- A coloured plate that marks the front of a small plastic padlock.
- It lies in a six-sided recess in the front shell. The recess floor is 11.1 mm from tip to tip and 7.0 mm across its two parallel flats. The four slanted sides stand at 44 degrees to the long axis, and the corners are rounded 0.75 mm.
- The recess is 1.1 mm deep, and its walls open outward by 5 degrees.
- No working load. It rubs against other luggage, so its face must lie below the shell's surface.
- Rain, salt air and sun.
- It is placed by hand and must not need forcing in.
- 200,000 a year.

The plate follows the recess with 0.25 mm of gap all round, so it drops in by hand and the glue has somewhere to go. That makes it 6.5 mm across the flats.

It is 0.5 mm thick. In a 1.1 mm recess its face then lies 0.6 mm under the surface, less the glue, and the shell takes the rubbing.

Aluminium 1050-H14 does not rust, blanks cleanly from strip and takes paint. The corners are rounded 0.5 mm, equal to the thickness, which spares the punch and leaves no sharp tips to lift. There are no holes or pegs, since glue alone holds a part without load.

The part in FreeCAD (millimetres):

```python
"""Badge."""

import FreeCAD as App
import Part
from FreeCAD import Vector

BADGE_L = 11
BADGE_W = 6.5
BADGE_FLAT = 4.3
BADGE_T = 0.5

tip, flat, top = BADGE_L / 2, BADGE_FLAT / 2, BADGE_W / 2

points = [(tip, 0), (flat, top), (-flat, top), (-tip, 0), (-flat, -top), (flat, -top), (tip, 0)]
outline = Part.makePolygon([Vector(x, y, 0) for x, y in points])
badge = Part.Face(outline).extrude(Vector(0, 0, BADGE_T))

upright_edges = [e for e in badge.Edges if e.BoundBox.ZLength > BADGE_T / 2]
result = badge.makeFillet(BADGE_T, upright_edges)

Part.show(result)
```
